Everything that a pair of lifting tongs carries hangs on one short post between the hoist's plate and the tongs' cross beam.

Heights are from the beam's top face:
- The beam is 40 mm wide; the hoist's plate is 217.3 mm up. Both are welded to the post.
- Two ear plates are welded to opposite sides of the post. They hold the jaw cylinders' rear eyes, each 39.6 mm wide, on pins 147 mm up and 92 mm to either side. The ears' ends can be faced by up to 0.7 mm each.
- Below the ears, on the same two sides, a web 90 mm high and 90 mm long is welded into each corner between post and beam.
- Hanging load: 1.1 kN.
- Each jaw cylinder pushes on its pin with 1.87 kN, which is 1.4 kN inward and 1.2 kN upward. Usually the sideways parts cancel, but one jaw may touch first.

The tongs get dropped and dragged. 120 a year, painted.

Because the ears lie on the post's sides, its width sets the gap for the cylinder eyes. A 40 mm square tube fits the 39.6 mm eyes closely, and facing the ears adds the play that weld and paint take away. It also matches the beam below, wall over wall. But the beam's top edges are rounded by 8 mm, so under two of the post's walls the square end leaves a groove. These walls carry the sideways bending, so the groove must be welded full.

The worst load comes when one jaw touches first: 1.4 kN sideways at 147 mm and 1.2 kN upward at 92 mm add up to 0.32 kN m at the post's foot. A 40 x 40 x 4 mm tube has a section modulus of about 5.5 cm³, so that is about 58 MPa. The hanging load and the upward push add 4 MPa. S235 is ample, and the 4 mm wall takes the welds of plate, ears, webs and beam without burning through.

It is sawn square at 217.3 mm and has no holes. A solid bar would weigh almost three times as much, on a tool that the air lifts every time.

CAD program (FreeCAD, mm):

```python
"""Head post. It lies along X; x = 0 is its foot, on the beam's top face."""

import FreeCAD as App
import Part
from FreeCAD import Vector

T13 = 12.7
# Tubes are (w, h, wall); corners are 2 x wall outside
BRACE_TUBE = (40, 40, 4)
BOOM_TUBE = (40, 60, 4)
HOIST_Z, HOIST_FLANGE_T = 950, 10
TOP_PLATE_Z = HOIST_Z - HOIST_FLANGE_T - T13
SPINE_Z = 680
SPINE_TOP = SPINE_Z + BOOM_TUBE[1] / 2


def rounded_bar(w, h, radius, x0, x1):
    bar = Part.makeBox(x1 - x0, w, h, Vector(x0, -w / 2, -h / 2))
    long_edges = [e for e in bar.Edges if e.BoundBox.XLength > (x1 - x0) / 2]
    return bar.makeFillet(radius, long_edges)


w, h, wall = BRACE_TUBE
x0 = 0
x1 = TOP_PLATE_Z - SPINE_TOP

outside = rounded_bar(w, h, 2 * wall, x0, x1)
inside = rounded_bar(w - 2 * wall, h - 2 * wall, wall, x0, x1)

result = outside.cut(inside)
Part.show(result)
```
